One motor sets the spacing of two gripper fingers through a cross shaft. This gear takes the drive from the motor's gear to that shaft, one to one. Distances in mm from the outer face of the shaft's bearing.
- Shaft: 8 mm, with a flat 0.5 deep and 4.2 long, centred at 8.
- Bearing: the inner ring is 10.2 in diameter. The outer ring's flange, 13.8 inside and 18 outside, is flush with it and stands still; the shield between them lies 0.3 deeper.
- A worm on the shaft begins at 10.5. Its thrust, about 210 N from one finger, must reach the bearing's inner ring through this gear.
- Partner: steel, 21 teeth, module 1, 20°, face from 0.5 to 5.5, at 21 centre distance.
- Peak torque 0.47 N m, short moves only.
- 200 a year; greased, unsealed.

One to one at 21 mm centres means 21 teeth here too. The load is light: 0.47 N m / 10.5 mm = 45 N, or about 45 / (5 × 1 × 0.33) = 27 MPa at the root. Brass C360 carries that, runs well on steel and cuts quickly, so I turn the blank and hob it. The teeth are thinned by 0.04 mm for backlash.

The gear is also a spacer. The teeth are 5 mm wide, and a hub of 13 mm diameter adds another 5 mm, up to the worm. On the bearing side a nose of 10.4 mm diameter stands out 0.5 mm. It touches only the inner ring and holds the 23 mm toothed disc off the standing flange. 210 N on that ring is under 10 MPa.

An M3 set screw in the middle of the hub lands on the shaft's flat, 8 mm from the bearing.

CAD program (CadQuery, mm):

```python
"""Shaft gear. z = 0 is the toothed disc's face on the bearing side, 0.5 from the bearing's outer face; +z points to the worm."""

from math import acos, cos, degrees, pi, radians, sin, tan
import cadquery as cq

EDGE = 0.3
MODULE = 1
LEAD = pi * MODULE
SHAFT_BEARING = (8, 16, 5, 10.2)
GEAR_TEETH = 21
GEAR_AT = 14.6
GEAR_W = 5
GEAR_HUB = (13, 5)
GEAR_THINNED = 0.04
SHAFT_D = SHAFT_BEARING[0]
RIGHT_CHEEK = (8, 13)
BEARING_FLANGE = (18, 1.1)
RIGHT_BEARING = RIGHT_CHEEK[1] + BEARING_FLANGE[1]


def polar(r, angle):
    return r * cos(radians(angle)), r * sin(radians(angle))


def flank(teeth, top, thinned):
    """Root, middle and top of an involute flank of 20 degrees, as (radius, angle from the tooth's middle)."""
    pitch_r = MODULE * teeth / 2
    base, root = pitch_r * cos(radians(20)), pitch_r - 1.25 * MODULE
    involute = lambda r: degrees(tan(acos(min(1, base / r))) - acos(min(1, base / r)))
    thickness = LEAD / 2 - thinned
    return [(r, degrees(thickness / 2 / pitch_r) + involute(pitch_r) - involute(r)) for r in (root, 0.53 * root + 0.47 * top, top)]


def tip_radius(teeth):
    return MODULE * (teeth / 2 + 1)


def gear(teeth, thinned):
    """Spur teeth, one centred on +x."""
    side = flank(teeth, tip_radius(teeth), thinned)
    profile = cq.Workplane("XY")
    for k in range(teeth):
        middle = 360 * k / teeth
        rising, falling = ([polar(r, middle + hand * angle) for r, angle in side] for hand in (-1, 1))
        profile = profile.lineTo(*rising[0]) if k else profile.moveTo(*rising[0])
        profile = (
            profile.threePointArc(rising[1], rising[2])
            .threePointArc(polar(tip_radius(teeth), middle), falling[2])
            .threePointArc(falling[1], falling[0])
        )
    return profile.close()


GEAR_SCREW_AT = GEAR_W + GEAR_HUB[1] / 2
GEAR_SET_SCREW = (3, GEAR_HUB[0] / 2 - 1)  # diameter, depth
GEAR_NOSE = (5.2, GEAR_AT - RIGHT_BEARING)  # bears on the inner ring: radius, height

bore = SHAFT_D + 0.02
sink = round(2 * bore) / 2 + 2 * EDGE

set_screw = (
    cq.Workplane("XZ", origin=(0, -GEAR_HUB[0] / 2, GEAR_SCREW_AT))
    .circle(GEAR_SET_SCREW[0] / 2)
    .extrude(-GEAR_SET_SCREW[1])
)

wheel = (
    gear(GEAR_TEETH, GEAR_THINNED)
    .extrude(GEAR_W)
    .union(cq.Workplane("XY").circle(GEAR_HUB[0] / 2).extrude(GEAR_W + GEAR_HUB[1]))
    .union(cq.Workplane("XY").circle(GEAR_NOSE[0]).extrude(-GEAR_NOSE[1]))
    .faces(">Z")
    .workplane(origin=(0, 0, 0))
    .cskHole(bore, sink, 90)
    .cut(set_screw)
)

result = wheel
```
